A swinging arm comes out of a gearbox through a slot 27 mm high. As it turns, fingers must not get in beside its root. Design a piece that travels with the arm and keeps the slot closed.

Datum: the arm's shaft, and the arm's mid-height. The arm is 32 mm wide and 22 high; behind the shaft it ends in a 35 mm radius. Below it the shaft has a 22 mm collar. The fixed housing round it leaves a round space of 36 mm radius, from 16 mm below to 13.5 mm above. The arm swings from -10 to 57 degrees.

In the arm's underside is an M3 thread, 22 mm from the shaft toward the tip. Its clamp screw, 18 mm behind the shaft, is tightened from one side with a 4 mm hexagon key, and has to stay reachable. The only load is a hand's push. Twenty a year.

With the key's hole plugged, a drum about the shaft looks the same from the slot at every angle, so no gap opens beside the arm as it turns. It is 35 mm in radius and 27.5 mm high, which leaves 1 mm to the housing all round.

The arm lies in a channel 32.4 mm wide, 0.2 mm of play on each side, over a 4 mm floor. The channel's walls turn the drum with the arm, so one M3 countersunk screw from below is enough to hold it up. A 24 mm hole in the floor clears the shaft's collar by 1 mm. A 6 mm hole through one side lets the key reach the clamp screw. On one of the gearbox's two arms that side faces out through the slot from -10 to about 18 degrees, and skin pressed into an open hole could be nipped as it passes behind the housing's edge. So a plug of 6.5 mm silicone cord closes the hole, on both arms to keep the drums alike. It is 0.5 mm over the hole's size and holds by its own squeeze, and it stands on the screw's head, so a finger can't push it in. It is pressed in wet once the clamp screw is tight, and cut flush with the drum before the arm is driven. To reach the screw, it is drawn out with a small wood screw, and a new one goes in afterwards.

With only a hand's push to bear and 20 a year, it is printed in PA12. It stands on its floor, so the channel opens upward and needs no support, and the countersink closes at 45 degrees.

CAD program (CadQuery, mm):

```python
"""Shutter. A drum round the root of an arm, which lies in its channel: with the key's hole plugged, the slot shows the same smooth face at every angle."""

import cadquery as cq

ARM_Z = 7
CLEARANCE = {3: 3.4, 4: 4.5, 5: 5.5, 6: 6.6, 8: 9}
SINK = {3: 6.8, 4: 9, 5: 11.3}  # countersinks
PRINT_PLAY = 0.2  # on each side of what lies in a printed piece
ARM_SLOT_Y = 49  # where an arm's slot begins on the front: even on its stop the arm leaves 25 for a finger, ISO 13854
ARM_SLOT = (ARM_SLOT_Y, -353, 27)  # from the middle of the front, to this x on the ends, height
COLLAR_D = 22
REDUCER_Z = -9
ARM_W, ARM_T = 32, 22
ARM_TAIL = 35
ARM_SCREW_X = 18
GUARD_PLAY = 1
GUARD_ROOF = ARM_Z + ARM_SLOT[2] / 2
SHUTTER_SCREW_X, SHUTTER_KEY_D = -22, 6

SHUTTER_FOOT = REDUCER_Z + GUARD_PLAY - ARM_Z

channel = cq.Workplane("XY", origin=(0, 0, -ARM_T / 2)).box(
    3 * ARM_TAIL, ARM_W + 2 * PRINT_PLAY, 2 * ARM_T, centered=(True, True, False)
)

# way for the key to the arm's clamp screw, closed by a plug of 6.5 mm silicone cord, cut flush
key_way = cq.Workplane("XZ", origin=(ARM_SCREW_X, 0, 0)).circle(SHUTTER_KEY_D / 2).extrude(-ARM_TAIL)

shutter = (
    cq.Workplane("XY", origin=(0, 0, SHUTTER_FOOT))
    .circle(ARM_TAIL)
    .circle(COLLAR_D / 2 + GUARD_PLAY)
    .extrude(GUARD_ROOF - REDUCER_Z - 2 * GUARD_PLAY)
    .cut(channel)
    .faces("<Z")
    .workplane(origin=(SHUTTER_SCREW_X, 0, SHUTTER_FOOT))
    .cskHole(CLEARANCE[3], SINK[3], 90, depth=ARM_T)
    .cut(key_way)
)

result = shutter
```
